Design the part that holds a piezo stack under about 200 N of compression and turns its growth (45 µm free, 2200 N blocked) into 860 µm of outward travel between two mounting faces, with 64 N blocked, both ±20%. From the stack's centre, X runs along its 40 mm length, Y across its 10 mm width and Z along the travel, where it is 5.5 mm high; it slides in along Y with a 0.5 mm steel shim on each end, bevelled 0.75 mm wide at 20° round its back, and 0.02 mm films on both shim faces, while flat host plates bolt to the two faces with M3 screws at X 0, Y ±5, reaching 3 to 3.3 mm deep. The room is 58 x 18 x 16 mm at 0 to 85 °C, play and lubricant are ruled out, and 200 are needed a year.

A closed ring does all three jobs: eight leaves act as hinges, four arms multiply the motion, and the ring's own stretch loads the stack. It is one piece, because a joint would swallow micrometres of stack travel.

The pad leaves sit 1.24 mm nearer the axis than the end leaves, over a 15.25 mm span. Pulling the arms straight therefore pushes the pads out. The ring is 13 mm high when free, since fitting the stack raises it.

Leaves 0.23 mm thick bend without overstress yet stretch little. They need stainless 420 at 50 HRC. I mill the window while the walls are thick, harden, then grind the leaves. Inner roots get 0.75 mm radii for the cutter, outer ones 0.3 mm.

Each seat has a pocket 0.4 mm deep with a 4 mm flat floor and 1.25 mm radii, which centres the shim. It is open at one side and ends at Y -5, which stops the stack at mid-width. The pads are 3.3 mm thick to suit the screws.

The model, in FreeCAD:

```python
"""Frame. Two pads, four tapered arms and two end blocks, joined by eight leaves."""

import FreeCAD as App
import Part
from FreeCAD import Vector
from math import cos, radians, sin, tan

LENGTH, WIDTH = 52, 16
HEIGHT = 13  # free height
PAD_LENGTH, PAD_THICK = 7, 3.3
PAD_LEAF_LENGTH, END_LEAF_LENGTH = 4.2, 3.7
PAD_LEAF_Z = 4.45  # free
LEAF_SLOPE = 3  # free; the leaves lie near the line of their pull, which spares their roots
LEAF_THICK = 0.23  # ground to +-0.01
ARM_LENGTH = 11.3
ARM_Z_INNER, ARM_Z_OUTER = 4.75, 4.9  # free
ARM_THICK_INNER, ARM_THICK_OUTER = 3.1, 2.3
BLOCK_HEIGHT = 11.8
SEAT_GAP, SEAT_HEIGHT, SEAT_FLANK = 40.2, 6, 27
ROOT_RADIUS = 0.3  # the outer leaf roots are ground in place of wire erosion
WINDOW_RADIUS, CORNER_D = 0.75, 1  # the inner ones are milled, and a drilled hole squares each corner
CORNER_MARGIN = 0.05  # between hole and leaf, so that a drill that wanders leaves no notch
THREAD = 3
HOLE_PITCH = 10
STACK_LENGTH = 40
STACK_WIDTH = 10
SHIM_THICK = 0.5
BOND = 0.02  # each of the four epoxy films, kept by spacer beads in the epoxy
PRELOAD = 0.075  # the pockets' floors are this much closer than stack, shims and films are long: 200 N
POCKET_FLAT, POCKET_RADIUS, LEAD_IN = 4, 1.25, 0.3
PAD_X = PAD_LENGTH / 2
ARM_INNER_X = PAD_X + PAD_LEAF_LENGTH
ARM_OUTER_X = ARM_INNER_X + ARM_LENGTH
BLOCK_X = ARM_OUTER_X + END_LEAF_LENGTH
SEAT_X = SEAT_GAP / 2
SHIM_X = STACK_LENGTH / 2 + BOND
FLOOR_X = SHIM_X + SHIM_THICK + BOND - PRELOAD / 2
POCKET_X = FLOOR_X - POCKET_RADIUS
POCKET_LENGTH = (WIDTH + STACK_WIDTH) / 2
PAD_LEAF_X = PAD_X + PAD_LEAF_LENGTH / 2
END_LEAF_X = ARM_OUTER_X + END_LEAF_LENGTH / 2
LEAF_RISE, LEAF_HALF = tan(radians(LEAF_SLOPE)), LEAF_THICK / 2 / cos(radians(LEAF_SLOPE))
END_LEAF_Z = BLOCK_HEIGHT / 2 - END_LEAF_LENGTH / 2 * LEAF_RISE - LEAF_HALF


def leaf(x, side, beyond=0):
    """A point on the outer (1) or inner (-1) face of the leaf at x, or so far beyond that face."""
    middle_x, middle_z = (PAD_LEAF_X, PAD_LEAF_Z) if x < ARM_OUTER_X else (END_LEAF_X, END_LEAF_Z)
    return x, middle_z + (x - middle_x) * LEAF_RISE + side * (LEAF_HALF + beyond / cos(radians(LEAF_SLOPE)))


def flank(x):
    """A point on a seat's flank."""
    return x, SEAT_HEIGHT / 2 + (x - SEAT_X) * tan(radians(SEAT_FLANK))


def pad_side(z):
    """The pad's side stands square to its leaf, which lets the grinding wheel in"""
    return PAD_X + (HEIGHT / 2 - z) * LEAF_RISE


OUTER_ROOTS = [leaf(x, 1) for x in (pad_side(PAD_LEAF_Z), ARM_INNER_X, ARM_OUTER_X)]
OUTSIDE = [
    (PAD_X, HEIGHT / 2),
    *OUTER_ROOTS[:2],
    (ARM_INNER_X, ARM_Z_INNER + ARM_THICK_INNER / 2),
    (ARM_OUTER_X, ARM_Z_OUTER + ARM_THICK_OUTER / 2),
    OUTER_ROOTS[2],
    leaf(BLOCK_X, 1),
    (LENGTH / 2, BLOCK_HEIGHT / 2),
]
WINDOW = [
    (PAD_X, HEIGHT / 2 - PAD_THICK),
    leaf(PAD_X, -1),
    leaf(ARM_INNER_X, -1),
    (ARM_INNER_X, ARM_Z_INNER - ARM_THICK_INNER / 2),
    (ARM_OUTER_X, ARM_Z_OUTER - ARM_THICK_OUTER / 2),
    leaf(ARM_OUTER_X, -1),
    leaf(BLOCK_X, -1),
    flank(BLOCK_X),
    flank(SEAT_X),
]
ROOTS = [(PAD_X, 1), (ARM_INNER_X, -1), (ARM_OUTER_X, 1), (BLOCK_X, -1)]  # each wall, and the way its leaf leaves it
CORNER_HOLES = [leaf(x + way * CORNER_D / 2, -1, CORNER_D / 2 + CORNER_MARGIN) for x, way in ROOTS]


def all_round(quarter):
    """The whole outline from one quarter, anticlockwise."""
    upper = quarter[::-1] + [(-x, z) for x, z in quarter]
    return upper + [(x, -z) for x, z in upper[::-1]]


def profile(quarter, corners, radius):
    """The outline, with these corners rounded in each quarter."""
    outline, rounded = all_round(quarter), all_round(corners)
    points = [Vector(x, WIDTH / 2, z) for x, z in outline]
    bends = []  # start, middle and end of each corner's arc, or the sharp corner alone
    for i, corner in enumerate(points):
        if outline[i] not in rounded:
            bends.append([corner])
            continue
        before = (points[i - 1] - corner).normalize()
        after = (points[(i + 1) % len(points)] - corner).normalize()
        half = before.getAngle(after) / 2
        inward = (before + after).normalize()
        bends.append([
            corner + before * (radius / tan(half)),
            corner + inward * (radius / sin(half) - radius),
            corner + after * (radius / tan(half)),
        ])
    edges = []
    for i, bend in enumerate(bends):
        edges.append(Part.LineSegment(bends[i - 1][-1], bend[0]).toShape())
        if len(bend) == 3:
            edges.append(Part.Arc(*bend).toShape())
    return Part.Face(Part.Wire(edges))


def slot(x, y, radius):
    """The outline of an upright slot."""
    z = POCKET_FLAT / 2
    return Part.Wire([
        Part.Arc(Vector(x + radius, y, z), Vector(x, y, z + radius), Vector(x - radius, y, z)).toShape(),
        Part.LineSegment(Vector(x - radius, y, z), Vector(x - radius, y, -z)).toShape(),
        Part.Arc(Vector(x - radius, y, -z), Vector(x, y, -z - radius), Vector(x + radius, y, -z)).toShape(),
        Part.LineSegment(Vector(x + radius, y, -z), Vector(x + radius, y, z)).toShape(),
    ])


outside = profile(OUTSIDE, OUTER_ROOTS, ROOT_RADIUS)
window = profile(WINDOW, [*(leaf(x, -1) for x, _ in ROOTS), flank(BLOCK_X)], WINDOW_RADIUS)
far_side = WIDTH / 2
frame = outside.extrude(Vector(0, -WIDTH, 0))
frame = frame.cut(window.extrude(Vector(0, -WIDTH, 0)))

holes = [
    Part.makeCylinder(CORNER_D / 2, WIDTH, Vector(side * x, far_side, z), Vector(0, -1, 0))
    for x, z in CORNER_HOLES
    for side in (1, -1)
]
holes += [hole.rotated(Vector(0, 0, 0), Vector(0, 1, 0), 180) for hole in holes]
for hole in holes:
    frame = frame.cut(hole)

for x in (-POCKET_X, POCKET_X):
    pocket = Part.Face(slot(x, far_side, POCKET_RADIUS)).extrude(Vector(0, -POCKET_LENGTH, 0))
    frame = frame.cut(pocket)
    lead_in = Part.makeLoft(
        [slot(x, far_side, POCKET_RADIUS + LEAD_IN), slot(x, far_side - LEAD_IN, POCKET_RADIUS)], True, True
    )
    frame = frame.cut(lead_in)

for y in (-HOLE_PITCH / 2, HOLE_PITCH / 2):
    frame = frame.cut(Part.makeCylinder(THREAD / 2, HEIGHT + 2, Vector(0, y, -HEIGHT / 2 - 1)))

result = frame.removeSplitter()
Part.show(result)
```
